- Catch that keeps a deck chair's prop bar in any of three notches while the chair is empty. One on this side, 20,000 a year; a second catch opposite shares the work.
- Datum: axis of the 20 mm bar in the middle notch; x to the rear, y up, in mm.
- It lies on a wooden rail's inner face, which runs from y 0 down to -35. The notches are at x -110, 0 and 110, with floors at y -10; a 20 degree ramp leads down into each from the front.
- 2.5 mm pilot holes at x -137, -83, 27 and 137, y -24, for 3.5 x 16 countersunk screws with 7 mm heads.
- Room off the face: 3.5, beside the cloth. To the rear, a cross bar begins at x 147.5.
- The bar must not jump upward. The pair must resist 7 N along the ramps, yet yield to a hand at under 60 N.
- The sitter's load belongs to the wood.
- Rain, sun, sand.

One moulding does all three notches, so their catches can't be fitted out of step. At each, a rigid hook passes 0.6 mm over the seated bar and follows the ramp, so the bar can leave only forwards. There a spring pawl stands 2 mm above the ramp. It tapers from 6 mm at the root to 3 mm, which spreads the bending, and it sinks flush with the wood, so a sitter's weight never rests on it.

Each tooth's back slopes down to the next ramp and guides a dropped bar there. The last tooth is a horn, about 42 mm high against 25 mm, to stop a bar that has passed the others.

The material is PA6 with 30% glass, because plain nylon goes soft when wet. The plate is 3 mm thick to clear the cloth, with 1 degree of draft and every shape open along the mould's pull. Four countersunk holes keep the screw heads flush. The holding and snapping forces still have to be measured, wet and dry.

The part in CadQuery (millimetres):

```python
"""Left detent rack. A sawtooth hooks over the bar at each notch. The bar snaps in under it and over a spring pawl,
which only sinks flush with the ramp, so the wood takes the load. The rack's back lies on z = 0."""

import math

import cadquery as cq

NOTCH_MIDDLE, NOTCH_PITCH = 580, 110  # the middle notch's distance from the rail's pivot, and the step between notches
NOTCHES = [NOTCH_MIDDLE + i * NOTCH_PITCH for i in (-1, 0, 1)]
RACK_T, RACK_DRAFT, RACK_R = 3, 1, 1.2
STATIONS = [x - NOTCH_MIDDLE for x in NOTCHES]
LOBE_X, LOBE_Y, STRIP_Y = 36, -32, -18  # a step of the lower edge under each station
HOOK, THROAT = (-4, 12.5), (9, 8.3)  # the hook's underside follows the ramp, 0.6 over the bar
TOOTH_X, TOOTH_TOP, TOOTH_FOOT, TIP_R = -6, 26, -2, 2.5  # a tooth's face overhangs, and its back falls all the way to the next ramp
HORN_TOP = 46  # the last tooth stops a bar that has cleared the others
WINDOW_X, WINDOW_TOP = -22, -3  # the pawl's room, which begins under the ramp
PAWL_ROOT, PAWL_TIP, PAWL_Y, TIP_Y = 24, -19, -11, -13.5
ROOT_Y, ROOT_T = -12, 6  # the pawl tapers from its root, so that it bends evenly
PAWL_HEEL, CREST_X, CREST_Y = -3.5, -9.5, -4.9  # the crest stands 2 above the ramp, and the bar snaps between it and the hook
SCREW_X, SCREW_Y = 27, -24  # under each tooth, and one ahead of the first
RACK_SCREWS = [(STATIONS[0] - SCREW_X, SCREW_Y)] + [(x + SCREW_X, SCREW_Y) for x in STATIONS]
SCREW_HEAD = 7
SCREW_HOLE = 3.8


def at(x, points):
    return [cq.Vector(x + px, py) for px, py in points]


def outline(points, z, inset):
    """The rounded outline at height z, drawn in by inset. The points run counterclockwise."""
    up = cq.Vector(0, 0, 1)
    corners = []
    for before, point, after in zip(points[-1:] + points[:-1], points, points[1:] + points[:1]):
        u, v = (point - before).normalized(), (after - point).normalized()
        radius = TIP_R if point.y > TOOTH_TOP - 1 else RACK_R
        setback = radius * math.tan(u.getAngle(v) / 2)
        corners.append((point - u * setback + up.cross(u) * inset, point + v * setback + up.cross(v) * inset))

    start = corners[-1][1]
    wire = cq.Workplane("XY", origin=(0, 0, z)).moveTo(start.x, start.y)
    for arc_start, arc_end in corners:
        wire = wire.lineTo(arc_start.x, arc_start.y).tangentArcPoint((arc_end.x, arc_end.y), relative=False)
    return wire.close().val()


foot = NOTCH_PITCH + WINDOW_X
lobe = [(-LOBE_X, LOBE_Y), (LOBE_X, LOBE_Y)]
strip = [(NOTCH_PITCH - LOBE_X, STRIP_Y)]
tooth = [(foot, TOOTH_FOOT), (TOOTH_X, TOOTH_TOP)]
horn = [(LOBE_X, 0), (TOOTH_X, HORN_TOP)]
pawl = [(PAWL_ROOT, ROOT_Y + ROOT_T / 2), (PAWL_HEEL, PAWL_Y), (CREST_X, CREST_Y), (PAWL_TIP, CREST_Y),
        (PAWL_TIP, TIP_Y), (PAWL_ROOT, ROOT_Y - ROOT_T / 2)]
notch = [HOOK, THROAT, (PAWL_ROOT, WINDOW_TOP), *pawl, (PAWL_ROOT, STRIP_Y), (WINDOW_X, STRIP_Y)]
end = [(WINDOW_X, WINDOW_TOP), (-LOBE_X, WINDOW_TOP)]

# along the lower edge, then back over the teeth
first, middle, last = STATIONS
points = (at(first, lobe + strip) + at(middle, lobe + strip) + at(last, lobe + horn + notch)
          + at(middle, tooth + notch) + at(first, tooth + notch + end))

draft_inset = RACK_T * math.tan(math.radians(RACK_DRAFT))
rack = cq.Solid.makeLoft([outline(points, 0, 0), outline(points, RACK_T, draft_inset)], True)

result = (
    cq.Workplane("XY", origin=(0, 0, RACK_T))
    .add(rack)
    .pushPoints(RACK_SCREWS)
    .cskHole(SCREW_HOLE, SCREW_HEAD, 90)
)
```
